We need the threaded outlet under the floor of a parts washer's tank. The tank holds water-based degreaser at up to 0.02 bar and must not weep.

Take the underside of the floor as datum. The floor is 1.2 mm mild steel with a 22.2 mm hole, and your part joins it there, liquid-tight, around that hole.

From below it takes a standard G1/2 screw plug (ISO 228). The plug has a 26 mm collar, then a neck 18 mm in diameter and 3 mm long, then thread up to 14 mm from the collar. An 18 x 2.5 mm O-ring sits on the neck. The plug is tightened to 15 N m and comes out at every change of liquid. A waste-hose fitting with the same thread may take its place.

Quantity: 3,000 a year.

The part has to weld to thin sheet and still offer a clean thread, so I turn it from weldable S235 bar and tap it in the same chucking.

The end against the floor is a flange 40 mm across and only 2.5 mm thick. That is close enough to the 1.2 mm floor for both to melt together. A bead on its rim lies 9.5 mm outside the thread.

The body is 30 mm in diameter and 20 mm high overall. The G1/2 thread runs right through, longer than the plug's 14 mm reach, so the tank empties through the full bore.

At the lower end a seat 22.2 mm in diameter and 3 mm deep takes the O-ring. Between the seat and the 18 mm neck the gap is 2.1 mm, which squeezes the 2.5 mm cord by 16%. The collar then lands on metal, so tightening cannot crush the ring. A 0.5 mm chamfer leads the ring in.

The part in FreeCAD (millimetres):

```python
"""Drain boss, drawn upside down: z = 0 is the underside of the floor and z runs down toward the plug."""

import FreeCAD as App
import Part
from FreeCAD import Vector

G12 = 20.96
BOSS_D, BOSS_H, BOSS_FLANGE, BOSS_FLANGE_T = 30, 20, 40, 2.5
SEAL_D, SEAL_H = 22.2, 3  # O-ring seat in the drain boss

boss = Part.makeCylinder(BOSS_FLANGE / 2, BOSS_FLANGE_T)  # thin, to weld to the floor
boss = boss.fuse(Part.makeCylinder(BOSS_D / 2, BOSS_H)).removeSplitter()
boss = boss.cut(Part.makeCylinder(G12 / 2, BOSS_H + 2, Vector(0, 0, -1)))  # G1/2 port
boss = boss.cut(Part.makeCylinder(SEAL_D / 2, SEAL_H + 1, Vector(0, 0, BOSS_H - SEAL_H)))
top = [e for e in boss.Edges if abs(e.CenterOfMass.z - BOSS_H) < 0.01]
boss = boss.makeChamfer(0.5, top)  # the inner one leads the O-ring in

result = boss
Part.show(result)
```
